This part evaporates up to 20 g/min of 35 % hydrogen peroxide into air that rises through it, in a room disinfection machine. It is one layer of a stack 140 mm square with a 122 mm round passage, drawn together by four M6 screws at ±58 mm; it may be up to 50 mm high. A cap 80 mm across hangs over its middle. From the centre of its underside, the feed enters the front face 15 mm left and 31 mm up, in a 2.4 mm tube that ends 31.5 mm behind that face, and the drain leaves 45 mm left and 23 mm up, both by M10 × 1 fittings. Two 675 W cartridges, 10 × 110 mm, go in from the right, and each is held by a keeper, a small plate with an M4 screw 16 mm above the cartridge's axis. Temperature and level sensors, both M6, and a cut-out and an earth screw, both M4, are also reached from there. It runs at 150 °C. No liquid may stand in it. 120 a year.

Evaporation takes 0.33 g/s × 2.4 kJ/g = 0.8 kW, and the cartridges give 1.35. The block is milled from aluminium 5052. It spreads heat well and is low in copper, which would break the peroxide down.

Air rises through a central chimney with a 64 mm bore, whose wall stands 12 mm above the floor round it to keep liquid out. Round it lie two ring channels, 72 cm² in all, parted by a 2 mm rib. The feed lands in the inner one, whose floor is 2 mm higher. It runs round both ways, passes a 10 mm notch on the far side, and comes back along the outer one. The 6 mm drain is level with that floor, so the liquid stays a film.

The heater bores lie 43 mm from the middle: 6 mm clear of the chimney, with 5 mm of metal under the outer floor. They are reamed to 10 H7 for good contact. All taps for sensors, cut-out, earth and keepers are in the right face.

The model, in CadQuery:

```python
"""Vaporizer block."""

import cadquery as cq


def corners(x, y):
    return [(i * x, j * y) for j in (-1, 1) for i in (-1, 1)]


STACK_W = 140
STACK_BORE = 122
TIES = corners(58, 58)
BLOCK_H = 48
PAN_FLOOR = 20
CHIMNEY_D = 70
CHIMNEY_BORE = 64
CHIMNEY_TOP = 34
PAN_STEP = 2
RIB_R = 48
RIB_T = 2
RIB_TOP = 27
NOTCH_W = 10
NOTCH_ANGLE = 55
PAN_DRAIN_D, PAN_DRAIN_L = 6, 35
HEATER_D, HEATER_L, HEATER_Y, HEATER_Z, KEEPER_PITCH = 10, 110, (-43, 43), 10, 16
BLOCK_TAPS = {"probe": (-20, 10, 6, 12), "cut-out": (20, 11, 4, 12), "level": (-24, 25, 6, 18), "earth": (0, 10, 4, 12),
              **{f"keeper {k}": (y, HEATER_Z + KEEPER_PITCH, 4, 12) for k, y in enumerate(HEATER_Y, 1)}}
HEATER_BORE = HEATER_L + 0.3
ELBOW_TAPS, ELBOW_THREAD = {"lance": (-15, 31, 14), "drain": (-45, PAN_FLOOR + PAN_DRAIN_D / 2, 11)}, 10
CLEAR = {3: 3.4, 4: 4.5, 5: 5.5, 6: 6.6, 8: 9, 12: 12.5}  # clearance holes


def disc(d, z0, z1, at=((0, 0),)):
    return cq.Workplane("XY", origin=(0, 0, z0)).pushPoints(at).circle(d / 2).extrude(z1 - z0)


notch = (
    cq.Workplane("XY")
    .box(3 * RIB_T, NOTCH_W, RIB_TOP, centered=(True, True, False))
    .translate((RIB_R, 0, PAN_FLOOR + PAN_STEP))
    .rotate((0, 0, 0), (0, 0, 1), NOTCH_ANGLE)
)

block = (
    cq.Workplane("XY")
    .box(STACK_W, STACK_W, BLOCK_H, centered=(True, True, False))
    .cut(disc(STACK_BORE, PAN_FLOOR, BLOCK_H))
    .union(disc(2 * RIB_R + RIB_T, PAN_FLOOR, RIB_TOP))
    .cut(disc(2 * RIB_R - RIB_T, PAN_FLOOR + PAN_STEP, RIB_TOP))
    .cut(notch)
    .union(disc(CHIMNEY_D, PAN_FLOOR, CHIMNEY_TOP))
    .cut(disc(CHIMNEY_BORE, 0, CHIMNEY_TOP))
    .cut(disc(CLEAR[6], 0, BLOCK_H, TIES))
)

right = cq.Plane.named("YZ", origin=(STACK_W / 2, 0, 0))
front = cq.Plane.named("XZ", origin=(0, -STACK_W / 2, 0))

block = (
    block.copyWorkplane(cq.Workplane(right))
    .pushPoints([(y, HEATER_Z) for y in HEATER_Y])
    .hole(HEATER_D, HEATER_BORE)  # 10 H7, for cartridge heaters
)
for y, z, thread, depth in BLOCK_TAPS.values():
    block = block.copyWorkplane(cq.Workplane(right)).pushPoints([(y, z)]).hole(thread, depth)
for x, z, depth in ELBOW_TAPS.values():
    block = block.copyWorkplane(cq.Workplane(front)).pushPoints([(x, z)]).hole(ELBOW_THREAD, depth)
block = (
    block.copyWorkplane(cq.Workplane(front))
    .pushPoints([ELBOW_TAPS["drain"][:2]])
    .hole(PAN_DRAIN_D, PAN_DRAIN_L)
)

result = block
```
